To tension a robot's track, its axle is pushed away from the chassis by an adjustable strut. Design the strut's body; 50 are needed a year.

Distances are from the chassis beam's end face, along the strut.

- The foot bears on that face and turns in a 20 mm bore, 16 mm long.
- The rod end's shank ends at 73.5 mm in the nominal setting. A 12.8 mm high M14 lock nut sits against it.
- An M14 stud, 55 mm long, joins body and rod end. It is fixed in the body and screws in and out of the rod end.
- Thrust: about 1,900 N.
- The body must be turned by hand, between block and nut.
- Outdoors, dust and damp.

Turning the body has to lengthen the strut, so it is a plain round rod, turned from 7075. The foot is 19.95 mm across and revolves in its 20 mm bore with 0.05 mm of play.

The rod is 55 mm long. The lock nut begins at 73.5 − 12.8 = 60.7 mm, so 5.7 mm stays free for adjustment. An M14 thread runs 22 mm into the outer end and gives the stud more than its own diameter of grip.

A 12 mm hole, the thread's core size, goes right through and saves weight. Round the thread about 159 mm² remain, so 1,900 N makes only 12 MPa.

The 4 mm cross hole lies 29 mm from the foot. That is clear of the 16 mm block, and below the end of the thread, so a bar can pass through. Both ends are bevelled by 0.5 mm.

The model, in build123d:

```python
"""Short rod."""

from build123d import *

UP = (Align.CENTER, Align.CENTER, Align.MIN)
LEAD_IN = 0.5
PITCH = {3: 0.5, 4: 0.7, 5: 0.8, 6: 1.0, 14: 2.0}
ROD_D, ROD_PLAY, ROD_END_X = 20, 0.05, 137
STUD_D = 14
ROD_THREAD = 22
TOMMY_D = 4
TOMMY_BACK = 26
BEAM_X = (-112, 82)
SHORT_ROD_X = BEAM_X[1]
foot_x = SHORT_ROD_X

length = ROD_END_X - foot_x
with BuildPart() as part:
    Cylinder((ROD_D - ROD_PLAY) / 2, length, align=UP)
    chamfer(part.edges().filter_by(GeomType.CIRCLE), LEAD_IN)
    Hole((STUD_D - PITCH[STUD_D]) / 2)
    with Locations((0, 0, length)):
        Hole(STUD_D / 2, ROD_THREAD)
    with Locations((0, 0, length - TOMMY_BACK)):  # a bar in this hole turns the rod
        Cylinder(TOMMY_D / 2, ROD_D + 2, rotation=(0, 90, 0), mode=Mode.SUBTRACT)

result = part.part
```
